Design the fixed core of a drone's outrunner motor. It stands on the roof of a metal box and carries bearings and stator. Heights are from the roof's top face.

- The roof is 4 mm thick, with a recess 30.1 mm across and 2 mm deep, and four evenly spaced M4 screw holes on a 42 mm circle, entered from below.
- Two bearings, 12 x 24 x 6 mm, lie at 2 to 8 and 25 to 31 mm. The lower one's outer ring pushes upward with up to 190 N.
- The stator's carrier, with a 34 mm bore, sits from 10 to 26 mm and is bonded.
- The windings start 35 mm from the axis and hang down to 6.5 mm.
- The rotor's underside runs at 31.8 mm.
- Torque reaches 7.6 N m.
- The air gap is only 0.5 mm, so everything must run true.
- 1,200 a year, used in spray.

With a 0.5 mm air gap, concentricity comes first. The base is turned from aluminium bar, and both bearing seats and the stator's seat are cut in one chucking.

Between the bearings the bore narrows to 21 mm. The lower ring pushes up against this shoulder: 190 N on 106 mm² is under 2 MPa. The seats are 24.03 mm, a slip fit for retaining compound, so no bearing is forced in.

A 30 mm pilot, 1.5 mm deep, centres the base in the roof. The flange is 56 mm across, well inside the windings, and 6 mm thick for four M4 threads. At full torque each screw sees 7.6 / (4 x 0.021) = 90 N sideways. A small step at 10 mm sets the stator's height. Anodising protects it from the spray.

CAD program (CadQuery, mm):

```python
"""Motor base. The roof's top face, from which the brief counts heights, is at z = 44 (BOX_TOP)."""

import cadquery as cq

BOX_TOP = 44
STATOR_Z = (54, 70)
STATOR_SEAT = 34
BASE_D, BASE_T, BASE_PILOT, BASE_PCD, BASE_TOP, BASE_WAY = 56, 6, (30, 1.5), 42, 75, 21
BEARING, BEARING_ZS, BEARING_SEAT = (12, 24, 6), (46, BASE_TOP - 6), 24.03  # 6901, set with retaining compound


def half_section(points):
    """The outline of a round piece, as (radius, height) points."""
    return cq.Workplane("XZ").polyline(points).close()


def base_outside():
    foot, flange, seat, pilot = BOX_TOP, BASE_D / 2, STATOR_SEAT / 2 - 0.02, BASE_PILOT[0] / 2
    low, high = foot - BASE_PILOT[1], foot + BASE_T
    return [(pilot - 0.4, low), (pilot, low + 0.4), (pilot, foot), (flange - 0.5, foot), (flange, foot + 0.5), (flange, high - 0.5), (flange - 0.5, high),
            (seat + 1.2, high), (seat + 1.2, STATOR_Z[0]), (seat, STATOR_Z[0]), (seat, BASE_TOP - 0.8), (seat - 0.8, BASE_TOP)]


def base_inside():
    r, way, low, shoulder = BEARING_SEAT / 2, BASE_WAY / 2, BOX_TOP - BASE_PILOT[1], BEARING_ZS[0] + BEARING[2]
    return [(r + 0.4, BASE_TOP), (r, BASE_TOP - 0.4), (r, BEARING_ZS[1]), (way, BEARING_ZS[1]), (way, shoulder), (r, shoulder), (r, low + 0.4), (r + 0.4, low)]


base = half_section(base_outside() + base_inside()).revolve(360, (0, 0, 0), (0, 1, 0))

bolt_holes = (
    cq.Workplane("XY", origin=(0, 0, BOX_TOP))
    .polarArray(BASE_PCD / 2, 45, 360, 4)
    .circle(2)  # M4
    .extrude(BASE_T)
)

result = base.cut(bolt_holes)
```
